- Lines the slot through which a robot's laser scanner looks out, and hides the inside of the base.
- Datum: the robot's vertical axis and the floor; -y is forward.
- Front skirt: 3 mm ABS, inner radius about 249 at z = 190 and 246 at z = 219. Its slot is 430 wide from z = 190 to 219, with corners of 10; over the middle 220 it runs on upward into a window's opening.
- Scanner: head 54 across on an axis at y = -205, top at z = 214, already standing on its deck. The skirt, with this liner in it, is pushed on from the front.
- A sensor frame rests above, from z = 221.65. Spacers stand behind, their front at y = -96.
- The scanner must see at least 180°.
- Load: curious fingers. Indoors.
- 150 a year; our printer takes 380 mm at most.

This is a trough 430 wide, 29 high and up to 137 deep. Vacuum forming would stretch the sheet to nothing at that depth, and the printer is too short, so it gets a mould: ABS, 2.5 mm thick, which also bonds well to the ABS skirt.

The core leaves through the front, with 0.7° of draft. Over the full depth that costs 1.7 mm a side. The back lies at y = -112, behind the scanner, which leaves the view to both sides open. The front edge follows the skirt's inner face, less 0.15 mm for glue; under the window the roof's edge has no skirt to be glued to.

The scanner has to enter from behind, so a notch runs through the floor and the back wall up to z = 216, with the roof left whole. It is about 60 wide at the scanner's axis, 3 mm clear a side, and widens by 4° a side toward the back. The mould's tongue is then a wedge that closes on the core without rubbing. Inside corners at the back have a radius of 2.

Behind the scanner's head the notch stays open: 64 to 73 wide, 68 long in the floor and 26 high in the back wall. There the liner alone neither hides the inside of the base nor keeps fingers out. The designer of the scanner's deck is therefore asked for a cover that stands on the deck and fills this opening with 2 mm clear all round: 2 mm sheet, its top at z = 191, from y = -190, where it is 58 wide, to y = -110, where it is 69 wide and bent up to z = 214. Its front edge is hollowed to a radius of 29 round the scanner's head; a straight edge behind the head would leave a hole 13 across at each corner, enough for a finger. The notch widens toward the back, so the cover enters from behind with the scanner. Without that cover the slot meets neither need.

CAD program (build123d, mm):

```python
"""Lidar recess."""

import functools
import math
from build123d import *

WALL = 3  # vacuum-formed shells
MOULD_WALL = 2.5  # mouldings
MOULD_FILLET = 2
BOND = 0.15  # glue line
BELL = [(255.5, 70), (255, 100), (254, 160), (250, 210), (243, 245), (232, 280), (216, 315), (198, 345), (183, 371), (167, 397)]  # radius, height
SLOT_W, SLOT_Z0, SLOT_Z1, SLOT_BACK = 430, 190, 219, -112  # the lidar's slot
SLOT_DRAFT, SHUT_OFF = 0.7, 4  # draft of the slot's liner, and the angle at which its notch for the lidar widens toward the back
LIDAR_Y = -205
LIDAR_D = 54
FRONT = Plane.XZ


@functools.cache
def bell(wall=0.0):
    """The skirt's body, wall inside its skin."""
    line = Edge.make_spline(BELL)
    points = [line @ (k / 24) + Vector(-(line % (k / 24)).Y, (line % (k / 24)).X) * wall for k in range(25)]
    with BuildPart() as body:
        with BuildSketch(Plane.XZ):
            with BuildLine():
                Spline(points)
                Polyline(points[-1], (0, points[-1].Y), (0, points[0].Y), points[0])
            make_face()
        revolve(axis=Axis.Z)
    return body.part.solid().rotate(Axis.Z, 20)


def prism(face, plane, start, end, taper=0):
    """A sketch drawn on XY, set on plane and drawn out from start to end."""
    face = (plane.offset(start) * face).faces()[0]
    if not taper:
        return Solid.extrude(face, plane.z_dir * (end - start))
    return Solid.extrude_taper(face if face.normal_at().dot(plane.z_dir) * (end - start) > 0 else -face, plane.z_dir * (end - start), taper)


def rounded(points, radii):
    """A polygon with one corner radius, or one for each corner."""
    with BuildSketch() as shape:
        Polygon(*points, align=None)
        for point, radius in zip(points, radii if isinstance(radii, tuple) else [radii] * len(points)):
            if radius:
                fillet(shape.vertices().sort_by_distance((*point, 0))[0], radius)
    face = shape.sketch.face()
    return face if face.normal_at().Z > 0 else -face


def oblong(width, height, radius, at=(0, 0)):
    with BuildSketch() as shape:
        with Locations(at):
            SlotOverall(width, height) if radius >= height / 2 else RectangleRounded(width, height, radius)
    return shape.sketch.face()


def recess_bodies():
    """The lidar recess: its outside, the room in it, and the notch through which the lidar enters."""
    high, middle, mouth = SLOT_Z1 - SLOT_Z0, (0, (SLOT_Z0 + SLOT_Z1) / 2), BELL[0][0] + 2

    def trough(wall):
        with BuildPart() as body:
            add(prism(oblong(SLOT_W + 2 * wall, high + 2 * wall, 10 + wall, middle), FRONT, mouth, -SLOT_BACK - wall, SLOT_DRAFT))
            fillet(body.faces().sort_by(Axis.Y)[-1].edges(), MOULD_FILLET + wall)
        return body.part

    half, nose, back = LIDAR_D / 2 + 1, LIDAR_Y - LIDAR_D / 2 - 2, SLOT_BACK + 2 * MOULD_WALL
    wide = half + (back - nose) * math.tan(math.radians(SHUT_OFF))
    notch = prism(rounded([(-half, nose), (half, nose), (wide, back), (-wide, back)], (half, half, 0, 0)), Plane.XY, SLOT_Z0 - 10, SLOT_Z1 - 3)
    return trough(MOULD_WALL), trough(0), notch


outer, room, notch = recess_bodies()
with BuildPart() as recess:
    add(outer)
    add([room, notch], mode=Mode.SUBTRACT)
    add(bell(WALL + BOND), mode=Mode.INTERSECT)

result = recess.part
```
